Job: keep the coil ends of a servo motor off the steel core and guide the wire while it is wound. One goes on each end of the core, so 40,000 a year.

Take heights from the core's end face and radii from the axis. The core is 72 mm outside and 45 mm inside, with twelve teeth 5.6 mm wide; the slots run from radius 23.5 to 32.2. Slot paper stands 1.5 mm out along both flanks of each tooth. At the front end, every second tooth has a steel button, 1.5 mm wide and 0.2 high, at radius 28. Three holes of 1.5 mm, at radius 34 and 120° apart, each behind the middle of a tooth without a button, are free for fixing.

Coil ends rise to 6.5 mm. At the rear end, two 1 mm pins per tooth stand 33.6 mm out and 3 mm either side of its centre line, with feet at 1.8 mm. A circuit board rests at 6.7 mm, and the pins are soldered to it. The winding runs at about 107 °C. Brackets with a 72.02 mm bore slide over everything.

The ring sees wire tension, soldering heat at its pins and a winding at 107 °C. PPS with 40 % glass stands all three, and a moulding gives the twelve-fold shape in one shot. One mould serves both ends; the front ring's pin holes stay empty.

A saddle 1.8 mm thick caps each tooth between the paper's edges, which end 0.3 mm lower. A lip on each side reaches 0.25 mm out over the paper, flush with its outer face, and is rounded by 0.3 mm, which is all the height that the paper leaves. Without lips, even a 1 mm round does not serve: it meets the flank at 0.8 mm, so the paper stands 0.7 mm above it there, and the wire bends over the paper's cut edge. The smaller round is enough for the 0.55 mm wire, whose enamel must stand winding on a rod of its own diameter; this round is that of a 0.6 mm rod. The mould parts at the lips' lower edges, which must be free of flash. Paper that stands out further holds the ring off the core, so the paper's designer is asked to make 1.5 mm the most, with all the tolerance below it. Cheeks 0.9 mm thick and 5 mm high keep all but the topmost turns from sliding into the bore or outward. A narrow rest behind each coil rises to 6.7 mm and carries the board 0.2 mm clear of the copper.

The pin holes are 1 mm wide and 3.2 mm deep, in small bosses. Three pegs, 0.06 mm oversize and 1.75 mm long, hold the ring on the core during winding. Shallow pockets clear the steel buttons.

CAD program (FreeCAD, mm):

```python
"""Insulator ring. Caps all the teeth at one end of the core, whose face is at z = 0. Its saddles lie between the liners' cuffs and lip over their edges, and three pegs hold it."""

import math
import FreeCAD as App
import Part
from FreeCAD import Vector

TEETH = 12
SHEET_T = 0.35
TOOTH_W = 5.6
SHOE_BACK = 23.5
YOKE_FACE = 32.2
INTERLOCK_D, INTERLOCK_H, INTERLOCK_R = 1.5, 0.2, 28
PEG_D = 1.56
PEG_L = 5 * SHEET_T
PEG_R = 34
PEG_ANGLES = (60, 180, 300)
LINER_T, LINER_CUFF, SADDLE_T = 0.25, 1.5, 1.8
INSULATOR_D, CHEEK_T, CHEEK_H, BOARD_REST_W, BOARD_REST_H = 70.4, 0.9, 5, 3.6, 6.7
SHOE_LIP, YOKE_LIP, PIN_BOSS_R = 4.6, 7.8, 1.35
PIN_X = 33.6
PIN_Y = 3
PIN_D = 1
PIN_FOOT = 1.8
TAPER = math.tan(math.radians(0.5))


def polar(r, angle, about=(0, 0)):
    return (about[0] + r * math.cos(math.radians(angle)), about[1] + r * math.sin(math.radians(angle)))


def ring_of(r, angles):
    return [polar(r, a) for a in angles]


TOOTH_ANGLES = [k * 360 / TEETH for k in range(TEETH)]
SLOT_ANGLES = [a + 180 / TEETH for a in TOOTH_ANGLES]
INTERLOCKS = ring_of(INTERLOCK_R, TOOTH_ANGLES[1::2])
INSULATOR_PEGS = ring_of(PEG_R, PEG_ANGLES)
PINS = [polar(side * PIN_Y, a + 90, polar(PIN_X, a)) for a in TOOTH_ANGLES for side in (-1, 1)]


def pegs(places, z0, r, z1):
    """Upright cylinders at the places, between the heights z0 and z1."""
    return [Part.makeCylinder(r, abs(z1 - z0), Vector(x, y, min(z0, z1))) for x, y in places]


def at_teeth(shape):
    """Copies of the first tooth's shape, one for each tooth."""
    return [shape.rotated(Vector(0, 0, 0), Vector(0, 0, 1), a) for a in TOOTH_ANGLES]


def saddle():
    # Room for the liners' cuffs under the saddles' lips, over which the wire bends
    x = SHOE_BACK - 0.5
    tooth = TOOTH_W / 2
    lip = tooth + LINER_T
    r = SADDLE_T - LINER_CUFF
    bend = r * math.sqrt(0.5)
    right = [Vector(x, lip, LINER_CUFF),
             Vector(x, lip - r + bend, LINER_CUFF + bend),
             Vector(x, lip - r, SADDLE_T)]
    left = [Vector(p.x, -p.y, p.z) for p in reversed(right)]
    profile = Part.Wire([
        Part.makePolygon([Vector(x, -tooth, 0), Vector(x, tooth, 0), Vector(x, tooth, LINER_CUFF), right[0]]),
        Part.Arc(*right).toShape(),
        Part.LineSegment(right[-1], left[0]).toShape(),
        Part.Arc(*left).toShape(),
        Part.makePolygon([left[-1], Vector(x, -tooth, LINER_CUFF), Vector(x, -tooth, 0)]),
    ])
    return Part.Face(profile).extrude(Vector(YOKE_FACE - SHOE_BACK + 1, 0, 0))


def yoke_ring():
    corners = [Vector(x, y, 0) for x, y in ring_of(YOKE_FACE / math.cos(math.pi / TEETH), SLOT_ANGLES)]
    opening = Part.Face(Part.makePolygon(corners + corners[:1])).extrude(Vector(0, 0, SADDLE_T))
    return Part.makeCylinder(INSULATOR_D / 2, SADDLE_T).cut(opening)


def wall_outline(x, half_width, z):
    """Outline at height z of a tapered wall whose inner face starts at x."""
    inset = z * TAPER
    x0, x1, y = x + inset, x + CHEEK_T - inset, half_width - inset
    return Part.makePolygon([Vector(x0, -y, z), Vector(x1, -y, z), Vector(x1, y, z), Vector(x0, y, z), Vector(x0, -y, z)])


def yoke_cheek_outline(z):
    """Outline at height z of a yoke side cheek with the bosses of its pins."""
    inset = z * TAPER
    x0, x1, y1 = YOKE_FACE + inset, YOKE_FACE + CHEEK_T - inset, YOKE_LIP - inset
    # The bosses leave the wall at this angle either side of +x
    a = math.degrees(math.acos((YOKE_FACE + CHEEK_T - PIN_X) / PIN_BOSS_R))
    start = last = Vector(x1, -y1, z)
    edges = []
    for y in (-PIN_Y, PIN_Y):
        boss = (PIN_X, y)
        low, high = polar(PIN_BOSS_R, -a, boss), polar(PIN_BOSS_R, a, boss)
        # The taper rounds the inner corners between wall and boss
        points = [Vector(*p, z) for p in (
            polar(inset, 180, low),
            polar(inset, 180 - a / 2, low),
            polar(inset, 180 - a, low),
            polar(PIN_BOSS_R - inset, 0, boss),
            polar(inset, 180 + a, high),
            polar(inset, 180 + a / 2, high),
            polar(inset, 180, high),
        )]
        edges.append(Part.LineSegment(last, points[0]).toShape())
        edges += [Part.Arc(*points[i:i + 3]).toShape() for i in (0, 2, 4)]
        last = points[-1]
    for p in (Vector(x1, y1, z), Vector(x0, y1, z), Vector(x0, -y1, z), start):
        edges.append(Part.LineSegment(last, p).toShape())
        last = p
    return Part.Wire(edges)


def cheeks():
    """The walls either side of each coil's end, and the bosses of its pins."""
    shoe_x = SHOE_BACK - CHEEK_T
    shoe = Part.makeLoft([wall_outline(shoe_x, SHOE_LIP, z) for z in (0, CHEEK_H)], True, True)
    # The yoke side starts inside the yoke ring
    yoke = Part.makeLoft([yoke_cheek_outline(z) for z in (SADDLE_T / 2, CHEEK_H)], True, True)
    return at_teeth(shoe) + at_teeth(yoke)


def board_rests():
    """The tops of the board rests, which stand on the yoke side cheeks."""
    outlines = [wall_outline(YOKE_FACE, BOARD_REST_W / 2, z) for z in (CHEEK_H, BOARD_REST_H)]
    return at_teeth(Part.makeLoft(outlines, True, True))


part = yoke_ring().multiFuse(at_teeth(saddle()) + cheeks()).removeSplitter()
part = part.multiFuse(board_rests()).removeSplitter()
part = part.cut(pegs(PINS, PIN_FOOT, PIN_D / 2, CHEEK_H))
part = part.cut(pegs(INTERLOCKS, 0, INTERLOCK_D / 2 + 0.25, INTERLOCK_H + 0.1))
feet = []
for peg in pegs(INSULATOR_PEGS, 0, PEG_D / 2, -PEG_L):
    feet.append(peg.makeChamfer(0.2, [e for e in peg.Edges if abs(e.CenterOfMass.z + PEG_L) < 1e-6]))
part = part.multiFuse(feet).removeSplitter()

result = part
Part.show(result)
```
